A steel rod of 12 mm slides in the mouth of a calf tube to set the leg length of a knee exerciser, and this piece guides it. The tube is 18 mm outside and reamed to 14.2 mm. Measured from its mouth, it has a 5.2 mm hole at 8 mm on its inner side and, opposite, the M6 stud of a clamping knob at 17 mm. The rod carries a 14 mm plug at its inner end, which must come to rest against this piece 38 mm inside the mouth. A bracing foot loads the guide sideways with up to 1.1 kN. Staff move the rod by hand, without grease, and the tube is wiped with disinfectant. We need 3,000 a year.

Rod and tube leave about 1 mm for the wall, and the rod has to slide dry, so this is a moulded acetal sleeve. It is 14.16 mm outside and 12.2 mm inside. If only half of its 38 mm length bears, 1,100 N gives 1,100 / (12 × 19) = 4.8 MPa, which acetal carries easily.

A slit about 7 mm wide runs the whole length. It lets the sleeve be squeezed into the tube, and the knob's stud passes through it. Opposite the slit a 5 mm barb snaps into the tube's hole. Its face rises from flush at the leading side to 0.8 mm at the trailing side, so it slides in and then catches. Once the rod is in, the sleeve cannot close again and the barb stays put.

A flange 1 mm thick and 18 mm across covers the tube's end and stops the sleeve from being pushed inward. The mould needs one slide.

CAD program (CadQuery, mm):

```python
"""Calf liner."""

from math import radians, tan
import cadquery as cq

TUBE_D = 18
ANKLE_ROD_D = 12
CALF_WALL = 2
CALF_BORE = TUBE_D - 2 * CALF_WALL
SLIDE_PLAY = 0.2  # of the rods in their liners, and of the plugs in the telescopes, which are reamed by as much after welding
LINER_LENGTH, LINER_FLANGE, LINER_PLAY, LINER_SLIT = 38, 1, 0.04, 7
BARB_AT = 8
BARB_D = 5
BARB_HIGH = 0.8


def both_halves(half):
    """The corners of an outline that is symmetric about y = 0."""
    return half + [(x, -y) for x, y in reversed(half)]


def turned(profile):
    """A round piece about Z, from the corners (r, z) of its half section."""
    return cq.Workplane("XZ").polyline(profile).close().revolve(360, (0, 0, 0), (0, 1, 0))


def peg(d, length, draft, root, direction):
    """A moulded boss or core pin: d at its root, growing along its length by its draft."""
    return cq.Workplane(obj=cq.Solid.makeCone(d / 2, d / 2 + length * tan(radians(draft)), length, cq.Vector(*root), cq.Vector(*direction)))


def liner_barb(radius, rod):
    slope = cq.Plane(origin=(-radius - BARB_HIGH / 2, 0, BARB_AT), xDir=(0, 1, 0), normal=(-BARB_D, 0, BARB_HIGH))
    outside = cq.Workplane(slope).rect(TUBE_D, TUBE_D).extrude(TUBE_D)
    return peg(BARB_D, TUBE_D / 2, -1, (-rod / 2, 0, BARB_AT), (-1, 0, 0)).cut(outside)


bore = CALF_BORE
rod = ANKLE_ROD_D

radius = (bore + SLIDE_PLAY - LINER_PLAY) / 2
slit = (
    cq.Workplane("XY")
    .polyline(both_halves([(0, LINER_SLIT / 2 - 0.3), (TUBE_D, LINER_SLIT / 2 + 0.6)]))
    .close()
    .extrude(2 * LINER_LENGTH, both=True)
)
sleeve = (
    turned([(0, LINER_LENGTH), (radius - 0.3, LINER_LENGTH), (radius, LINER_LENGTH - 0.8), (radius, 0), (TUBE_D / 2, 0), (TUBE_D / 2, -LINER_FLANGE), (0, -LINER_FLANGE)])
    .union(liner_barb(radius, rod))
    .cut(cq.Workplane("XY").circle((rod + SLIDE_PLAY) / 2).extrude(2 * LINER_LENGTH, both=True))
    .cut(slit)
)

result = sleeve
```
